Please design the column that joins the carrier's lifting deck to a guide bush on each of its four posts.

Zero is the top of the bush's flange. The bush's body, 35.92 mm across and 58 mm long, reaches up into the column; the flange below is 60 mm across and takes two M6 screws 47 mm apart. The deck frame's pad is at 210 mm, with another two M6 screws on the same spacing. A 25 mm post with a 31 mm disc on its end passes inside and travels 144 mm relative to the column. A frame wall stands 39 mm from the post's axis. At the two front posts the sheet housing of a load wheel stands closer, 32.5 mm from the axis.

A bumped or braking load pushes the deck sideways with 1 kN per post. Running onto a stop puts up to 8 kN along the column. Damp, no lubrication. Annual need: 240.

Since a disc of 31 mm has to travel inside and screws sit on a 47 mm spacing, a thick tube suits best. Stock aluminium tube of 60 × 35 mm gives 2 mm round the disc and room for the threads. It stays 9 mm clear of the wall and 2.5 mm clear of the wheel housings, so the tube can't be any thicker outside. Its outside and bore are left as supplied, which saves most of the turning.

Only the lower end is bored, to 36 H7 over 60 mm. The bush's 58 mm body is located there and doesn't bottom. The M6 holes keep 2.5 mm of wall to this bore and 3.5 mm to the outside.

The ends are faced 210 mm apart. A side load of 1 kN at that lever gives about 12 MPa at the upper end, and 8 kN along the column gives 4.6 MPa at the bored end. The threads are 18 mm deep below and 16 mm above, because the screws pull in aluminium. The column is anodised against damp.

The model, in build123d:

```python
"""Guide sleeve. Its seat is H7."""

import math
from build123d import *

def ring(pcd, count, start=0):
    """Points evenly spaced on a circle."""
    return [(pcd / 2 * math.cos(a), pcd / 2 * math.sin(a)) for a in (math.radians(start + 360 * k / count) for k in range(count))]


PITCH = {3: 0.5, 4: 0.7, 5: 0.8, 6: 1, 8: 1.25, 10: 1.5}  # ISO 261, coarse
LEAD_IN = 0.5
SHEET_T = 3
STROKE, OVERRUN = 140, 2
DECK_TOP = 341
DECK_UNDER = DECK_TOP - SHEET_T
TUBE = 40
FRAME_Z = DECK_UNDER - TUBE
LIFT_PAD = (62, 36, 5)
SLEEVE_TOP = FRAME_Z - LIFT_PAD[2]
NUT_D = 36
NUT_PCD = 47
SLEEVE_SCREWS = ring(NUT_PCD, 2, 90)
SLEEVE_D, SLEEVE_BORE, SLEEVE_THREAD = 60, 35, 14
POST_TOP = 283
FOOT_TOP = 73
BUSH_Z, BUSH_FLANGE_T = FOOT_TOP + OVERRUN, 8
BUSH_TOP = POST_TOP - STROKE - OVERRUN


def half_section(*corners):
    """The sketch of a turned piece through corners (radius, z), or (radius, z, chamfer)."""
    with BuildSketch(Plane.XZ) as sketch:
        Polygon(*[corner[:2] for corner in corners], align=None)
        for r, z, size in (corner for corner in corners if len(corner) == 3):
            chamfer(sketch.vertices().sort_by_distance((r, z, 0))[0], size)
    return sketch.sketch


def up(x, y, z, turn=0):
    return Location((x, y, z), (0, 0, turn))


def down(x, y, z):
    return Location((x, y, z), (180, 0, 0))


def holes(places, d, depth=None):
    """Plain holes, right through or to a depth. A thread is drawn at its major diameter."""
    with Locations(*places):
        Hole(d / 2, depth)


def tapped(places, d, depth):
    """Blind threads, drilled three pitches deeper."""
    holes(places, d, depth)
    holes(places, d - PITCH[d], depth + 3 * PITCH[d])


def on_level(points, z):
    return [up(x, y, z) for x, y in points]


def under_level(points, z):
    return [down(x, y, z) for x, y in points]


length = SLEEVE_TOP - BUSH_Z - BUSH_FLANGE_T
bore = NUT_D
depth = BUSH_TOP - BUSH_Z - BUSH_FLANGE_T + 2
screws = SLEEVE_SCREWS
thread = 6

with BuildPart() as column:
    revolve(half_section((bore / 2, 0, LEAD_IN), (SLEEVE_D / 2, 0, LEAD_IN), (SLEEVE_D / 2, length, LEAD_IN), (SLEEVE_BORE / 2, length, LEAD_IN), (SLEEVE_BORE / 2, depth + 1), (bore / 2, depth)))
    tapped(under_level(screws, 0), thread, SLEEVE_THREAD + 4)
    tapped(on_level(SLEEVE_SCREWS, length), thread, SLEEVE_THREAD + 2)

result = column.part
```
